Please design the surface that a conveyor belt slides on between its two rollers.

Heights count from the middle of the side rails, lengths from the drive roller's axis.
- Rails: inner faces 260 apart, each with a slot for M6 nuts 20 above the middle. The nuts are serrated and bite through the rails' anodising.
- Rollers: 62 in diameter, axes 6 above the middle. The idler stands at 1,400 and can be set 12 either way.
- Belt: 250 wide, 2 thick. Its return run passes below, with its upper side at -25.

The belt must run level from roller to roller. It carries trays of ICs, under 1 kg each, and rubs all day. Static charge must drain from the bed into the rails. 60 a year, indoors.

A wide, thin surface with fixings at both sides suits a folded channel. I laser-cut it from 1.9 mm stainless 304, which withstands the rubbing and conducts without paint.

The channel is 260 mm wide outside, to fit between the rails. Its top lies 37 mm above their middle, level with the rollers: 6 + 31. The flanges hang down to 8 mm, well above the return run, and stiffen the long edges.

It runs from 35 to 1,355 mm. Seen from above, that leaves 4 mm to the drive roller and 2 mm to the idler when this is set fully inward.

As drawn, the top's two ends keep the square edges that the laser leaves, and the belt would scrape over them all day. Before the bed is made, the drawing must call for both upper end edges to be deburred and rounded to a radius of 1 mm over the full width.

Five 6.6 mm holes in each flange, 20 mm above the rails' middle, take M6 screws into the serrated nuts. These screws also carry the charge to the rails.

CAD program (CadQuery, mm):

```python
"""Slider bed. A channel between the rails; its origin lies midway between them at the height of their middle, 550 from the drive roller's axis toward the idler."""

import cadquery as cq

CLEAR = {2.5: 2.9, 3: 3.4, 4: 4.5, 5: 5.5, 6: 6.6, 8: 9}
RAIL_Y, RAIL_W = (398, 698), 40
LANE_W = RAIL_Y[1] - RAIL_Y[0] - RAIL_W
ROLLER_D = 62
ROLLER_LIFT = 6  # over the rails' middle, so that the belt's return run hangs clear of the frame
BED_X, BED_T, BED_BOLTS = (-515, 805), 1.9, (-470, -260, 140, 540, 760)

bottom = 8
top = ROLLER_LIFT + ROLLER_D / 2
length = BED_X[1] - BED_X[0]
start = cq.Workplane("XY", origin=(BED_X[0], 0, bottom))

inside = (
    start.box(length, LANE_W - 2 * BED_T, top - bottom - BED_T, centered=(False, True, False))
    .faces(">Z").edges("|X").fillet(BED_T)
)
bolt_holes = (
    cq.Workplane("XZ", origin=(0, 0, RAIL_W / 2))
    .pushPoints([(x, 0) for x in BED_BOLTS])
    .circle(CLEAR[6] / 2)
    .extrude(LANE_W / 2, both=True)
)
bed = (
    start.box(length, LANE_W, top - bottom, centered=(False, True, False))
    .faces(">Z").edges("|X").fillet(2 * BED_T)
    .cut(inside)
    .cut(bolt_holes)
)

result = bed
```
